A pallet stacker lifts with one upright hydraulic ram that stands midway between its two support legs. Something must carry the ram's foot and pass its thrust to the legs.

- The legs are solid steel, 390 mm apart, from 20 to 80 mm above the floor.
- The ram's foot is flat, 60 mm in diameter, and stands 70 mm above the floor. It has a spigot 23.8 mm in diameter and 8 long, and an M10 thread in the spigot's end.
- Thrust is 35 kN downward when the relief valve opens.
- The fork carriage passes 73 mm from the ram's axis on one side; the drive wheel's guard stands 67 mm away on the other.
- Nothing, screws included, may hang lower than 15 mm above the floor.

One is needed per truck, 300 a year.

This is a plain beam with a load at mid-span. Taken as simply supported, it sees 35 kN × 390 / 4 = 3.4 kN·m. A flat bar of S355, 90 × 40 mm, sawn to 390 mm, carries about 180 MPa at the drilled middle section, half of yield. The welds to the legs hold its ends and lower that further.

The 90 mm width gives the 60 mm foot a full seat and stays clear of carriage and guard. With its top at 70 mm the underside is at 30, so the head of an M10 cap screw ends at 20 mm above the floor.

A 24 mm recess centres the spigot. It is 10 mm deep for a spigot of 8, so the thrust goes through the flat foot and never through the spigot. An 11 mm hole takes the screw from below. Apart from sawing, the recess and the hole are all the machining.

The model, in FreeCAD:

```python
"""Ram beam, about the middle of its top face, which lies 70 mm above the floor; y runs from leg to leg."""

import FreeCAD as App
import Part
from FreeCAD import Vector

CLEAR = {3: 3.4, 4: 4.5, 5: 5.5, 6: 6.6, 8: 9, 10: 11, 12: 13.5, 16: 17.5}
TRACK = 510
LEG_W = 120
BEAM_W = 90
BEAM_H = 40
RAM_SPIGOT = (24, 8)


def drill(shape, places, diameter, depth):
    """Holes in the shape, from each place down its z."""
    for place in places:
        shape = shape.cut(Part.makeCylinder(diameter / 2, depth, place, Vector(0, 0, -1)))
    return shape


length = TRACK - LEG_W
beam = Part.makeBox(BEAM_W, length, BEAM_H, Vector(-BEAM_W / 2, -length / 2, -BEAM_H))
beam = drill(beam, [Vector(0, 0, 0)], RAM_SPIGOT[0], RAM_SPIGOT[1] + 2)
beam = drill(beam, [Vector(0, 0, 0)], CLEAR[10], BEAM_H)

result = beam
Part.show(result)
```
